Please design the handwheel that tilts our bench welding positioner. It drives a worm, 25 turns for the full 90 degrees.

**Shaft end**, measured from its shoulder: a 12 mm seat, 19.5 mm long, with an M5 thread in its end. A parallel key, 4 mm wide and 14 mm long, is centred 10 mm from the shoulder and stands 1.5 mm out of the shaft. A 25 mm washer, a spring washer and a screw head go on top and stack up to 8.7 mm.

**Grip**: a loose sleeve, 16 mm in diameter and 55 mm long, turns on a shoulder screw. The screw has an M6 thread 10 mm long, and its shoulder must seat on a flat face.

The worm asks up to 4.3 N m. The hand may not need more than 150 N. Expect welding spatter, grinding dust and gloves. We build 300 a year.

At 150 N the grip would have to sit at least 4.3 / 0.15 = 29 mm from the axis. I put it at 51 mm, which brings the force down to 84 N.

The wheel is sand-cast iron: at 300 a year a simple pattern is cheap. It is then machined, polished and chrome-plated. Hub and grip boss have 2 degrees of draft.

- The hub is 20 mm long, 0.5 mm more than the shaft's seat, so the washer clamps the hub and not the shaft. At 30 mm in diameter, tapering to 28.6, it keeps at least 6 mm of iron over the keyway.
- Three spokes rise from the hub to a round rim, 125 mm across and 11 mm thick. This dish puts the screw's head below the rim's front, where it can't catch a glove.
- The grip's boss stands where a spoke meets the rim, so the hand's force goes straight into both. It is 13 mm deep, enough for the 10 mm thread.

CAD program (build123d, mm):

```python
"""Handwheel."""

from math import radians, tan
from build123d import *

UP, DOWN = (Align.CENTER, Align.CENTER, Align.MIN), (Align.CENTER, Align.CENTER, Align.MAX)
CUT = Mode.SUBTRACT
DRAFT = tan(radians(2))  # on sand castings
WHEEL_BORE = 12
WHEEL_KEY = (4, 14, 2.5, 1.8)
WHEEL_D = 125
RIM_D = 11
RIM_Z = 35
HUB_D = 30
HUB_L = 20
GRIP_AT = 51
GRIP_Z = 41
GRIP_D = 16
BOSS_H = 13


def revolved(profile):
    """A solid of revolution about z, from (radius, height) corners."""
    with BuildPart() as body:
        with BuildSketch(Plane.XZ):
            Polygon(*profile, align=None)
        revolve(axis=Axis.Z)
    return body.part


def holes(places, d, depth=None, face=Plane.XY):
    """Holes into a face of the piece in hand: blind, or right through."""
    with Locations(*[face.location * Pos(*place) for place in places]):
        if depth:
            Cylinder(d / 2, depth, align=DOWN, mode=CUT)
        else:
            Hole(d / 2)


def keyway(bore, key, length):
    """A keyed bore along z, the keyway toward +x."""
    Hole(bore / 2)
    Box(bore / 2 + key[3], key[0], length, align=(Align.MIN, Align.CENTER, Align.MIN), mode=CUT)


def wheel_casting(stock=0):
    """The dished handwheel, with machining stock on the faces of hub and boss."""
    rim_r = (WHEEL_D - RIM_D) / 2
    with BuildPart() as spoke:
        for r, z, width, thickness in ((HUB_D / 2 - 5, HUB_L / 2, 19, 9), (rim_r - 1, RIM_Z - 0.5, 12, 7)):
            with BuildSketch(Plane.YZ.offset(r)), Locations((0, z)):
                Polygon((width / 2, -1), (width / 2, 1), (0, thickness / 2), (-width / 2, 1), (-width / 2, -1), (0, -thickness / 2), align=None)
        loft()
    with BuildPart() as wheel:
        with Locations((0, 0, -stock)):
            Cone(HUB_D / 2 - DRAFT * (HUB_L + stock), HUB_D / 2 + DRAFT * stock, HUB_L + 2 * stock, align=UP)
        with PolarLocations(0, 3):
            add(spoke.part)
        with BuildSketch(Plane.XZ), Locations((-rim_r, RIM_Z)):
            Circle(RIM_D / 2)
        revolve(axis=Axis.Z)
        heights = GRIP_Z - BOSS_H, RIM_Z, GRIP_Z + stock
        add(Pos(GRIP_AT, 0) * Rot(Z=100) * revolved([(0, heights[0]), *[(GRIP_D / 2 - DRAFT * abs(z - RIM_Z), z) for z in heights], (0, heights[2])]))
    return wheel.part


with BuildPart() as wheel:
    add(wheel_casting())
    keyway(WHEEL_BORE, WHEEL_KEY, HUB_L)
    holes([(GRIP_AT, 0)], 6)

result = wheel.part
```
